Along the front or rear of a battery tier runs this rail, which keeps the blocks from sliding off and ties the two end frames together. Measured from its middle, the posts' inner faces are 850 mm away on each side. A plate is welded over each end of its outer face. The plates' bolts are 875 mm from the middle, and their inner edges, 28 mm high, are at 818 mm.

The rail's mid-height is level with the blocks' undersides, and at least 10 mm must stand above that. It must take a 250 N push by hand at mid-length and be light enough for one person to lift off. 2400 a year, used indoors.

A push at mid-length gives 250 x 1.75 / 4 = 109 N m between the bolts. A flat bar 28 mm high with the same steel in it would be about 5.8 mm thick and would see some 690 N/mm².

Folding the steel to a channel puts it where it works: 28 mm high, 30 mm deep, 2 mm thick, with a modulus of 811 mm³. The stress is 135 N/mm² in S235. The flanges point inward, so the outer face is flat for the end plates.

The height matches the plates' inner edges and leaves a lip of 14 mm above the blocks' undersides. At 1696 mm long it clears each post by 2 mm and can be drawn straight out. The strip is laser-cut and folded under a gooseneck punch, which clears the first flange. It weighs 2.2 kg.

The model, in OpenSCAD:

```openscad
// Rail. Along x, web on z = 0, flanges up.

$fn = 96;

LENGTH = 1800;
BEND_R = 2; // inside, for all folded channels
UPRIGHT_W = 50;
RAIL_H = 28;
RAIL_D = 30;
RAIL_T = 2;
RAIL_GAP = 2; // to each upright
RAIL_L = LENGTH - 2 * (UPRIGHT_W + RAIL_GAP);

// Centred on x, with its low side on the x axis.
module rounded_rectangle(width, height, r) {
    translate([0, height / 2])
        offset(r = r)
            square([width - 2 * r, height - 2 * r], center = true);
}

// The web's outer face on the x axis, flanges toward +y.
module channel_section(width, depth, wall) {
    intersection() {
        difference() {
            rounded_rectangle(width, 2 * depth, BEND_R + wall);
            translate([0, wall])
                rounded_rectangle(width - 2 * wall, 2 * depth, BEND_R);
        }
        translate([-width, 0])
            square([2 * width, depth]);
    }
}

rotate([90, 0, 90])
    linear_extrude(height = RAIL_L, center = true)
        channel_section(RAIL_H, RAIL_D, RAIL_T);
```
